Heights are from the top of a brake disc that turns below this part, with screw heads up to 8 mm.

The part holds the bearings of an upright swivel, from which a forearm hangs. The lower tapered roller bearing is 100 mm outside and 20 mm wide; its outer ring bears upward at height 55, and its cage needs 93 mm clear there. The upper one is 80 mm outside and 20 mm wide, and bears downward at 150. A lip seal, 100 mm outside and 10 mm wide, closes the bottom. From the lower bearing up, the spindle is at most 70 mm thick, and 57 mm from height 118 up.

Two side plates, 116 mm apart and reaching from 20 to 174, are welded to the part. A round cap sits on top, with three M5 screws on a 50 mm radius.

The forearm loads it with 4 kN·m of bending and 4 kN downward. 120 a year.

The bending becomes a pair of side forces at the bearings. Their middles are 115 mm apart, so each takes about 4 kN·m / 0.115 m = 35 kN. The seats must therefore be round and in line after welding: I turn the part from thick S355 tube and grind both seats once it is welded in.

The outside is 116 mm, so it touches both side plates, and it runs from 20 to 174, level with them. Its foot clears the disc's screws by 12 mm.

The seats are 0.04 mm smaller than the outer rings, for a press fit. The lower one is open to the bottom, so bearing and seal go in the same way; its wall is 8 mm.

Above the lower shoulder the bore is 93 mm up to height 118, which gives the cage its room. Then it narrows to 72 mm, which leaves a 4 mm shoulder under the upper ring. The three M5 holes are tapped 10 mm deep in the top face.

CAD program (build123d, mm):

```python
"""Elbow housing."""

from math import cos, radians, sin, tan
from build123d import *

TAPERED = {"32022": (110, 170, 38), "32020": (100, 150, 32), "32914": (70, 100, 20), "32010": (50, 80, 20), "32008": (40, 68, 19)}  # ISO 355
BORE_FIT = 0.04
ELBOW_SEATS = (55, 150)
ELBOW_BORE = 72
ELBOW_CAGE_ROOM = (93, 118)  # the abutment of the 32914, which its cage clears
ELBOW_HOUSING_FOOT = 20
ELBOW_HOUSING_TOP = 174
CAP_SCREW_R = 50
FORK_GAP = 116
PITCH = {4: 0.7, 5: 0.8, 6: 1, 8: 1.25, 10: 1.5, 12: 1.75, 16: 2, 20: 2.5}  # ISO 261 coarse
Z = Vector(0, 0, 1)


def polar(r, angle):
    return r * cos(radians(angle)), r * sin(radians(angle))


def circle_of(count, r, start=0):
    return [polar(r, start + 360 * k / count) for k in range(count)]


def outline(points, plane=Plane.XY):
    """A closed outline; a third number rounds that corner."""
    with BuildSketch() as flat:
        with BuildLine():
            Polyline(*[p[:2] for p in points], close=True)
        make_face()
        for x, y, r in (p for p in points if len(p) == 3):
            fillet(flat.vertices().sort_by_distance((x, y, 0))[0], r)
    return plane * flat.sketch


def half_section(foot, outside, bore=(), edge=0.5):
    """Half the section of a turned piece, from steps of (diameter, top); a pair of diameters is a cone. Its outer corners are chamfered."""
    def stairs(steps):
        line = [(d / 2, z) for (size, top), low in zip(steps, [foot] + [s[1] for s in steps]) for d, z in zip(size if isinstance(size, tuple) else (size, size), (low, top))]
        return [b for a, b in zip([None] + line, line) if b != a]

    ring = stairs(outside) + stairs(bore or [(0, outside[-1][1])])[::-1]
    points = []
    for a, b, c in zip(ring[-1:] + ring, ring, ring[1:] + ring[:1]):
        p, u, v = Vector(b), Vector(b) - Vector(a), Vector(c) - Vector(b)
        if b[0] and u.cross(v).Z > 0 and abs(u.dot(v)) < 1e-6 and min(u.length, v.length) > 2 * edge > 0:
            points += [tuple(p - u.normalized() * edge)[:2], tuple(p + v.normalized() * edge)[:2]]
        else:
            points.append(b)
    return outline(points, Plane.XZ)


def peg(at, way, d, length, mode=Mode.ADD):
    """A round boss, or a plain hole, on the part that is being built."""
    add(Solid.make_cylinder(d / 2, length, Plane(at, z_dir=way)), mode=mode)


def drill(at, way, d, depth):
    peg(at, way, d, depth, Mode.SUBTRACT)


def tap(at, way, d, depth, pitch=None):
    """A blind tapped hole: the thread, three pitches of tap drill beyond it, and the drill's point."""
    pitch = pitch or PITCH[d]
    core, deep = round(d - pitch + 0.01, 1), depth + 3 * pitch
    drill(at, way, d, depth)
    drill(at, way, core, deep)
    add(Solid.make_cone(core / 2, 0, core / 2 / tan(radians(59)), Plane(Vector(at) + way * deep, z_dir=way)), mode=Mode.SUBTRACT)


CUP_SEAT = {size: outside - BORE_FIT for size, (_, outside, _) in TAPERED.items()}
CAP_SCREWS = circle_of(3, CAP_SCREW_R)

low, high = ELBOW_SEATS
bore = [(CUP_SEAT["32914"], low), ELBOW_CAGE_ROOM, (ELBOW_BORE, high), (CUP_SEAT["32010"], ELBOW_HOUSING_TOP)]
with BuildPart() as housing:
    revolve(half_section(ELBOW_HOUSING_FOOT, [(FORK_GAP, ELBOW_HOUSING_TOP)], bore, 1), Axis.Z)
    for x, y in CAP_SCREWS:
        tap((x, y, ELBOW_HOUSING_TOP), -Z, 5, 10)

result = housing.part
```
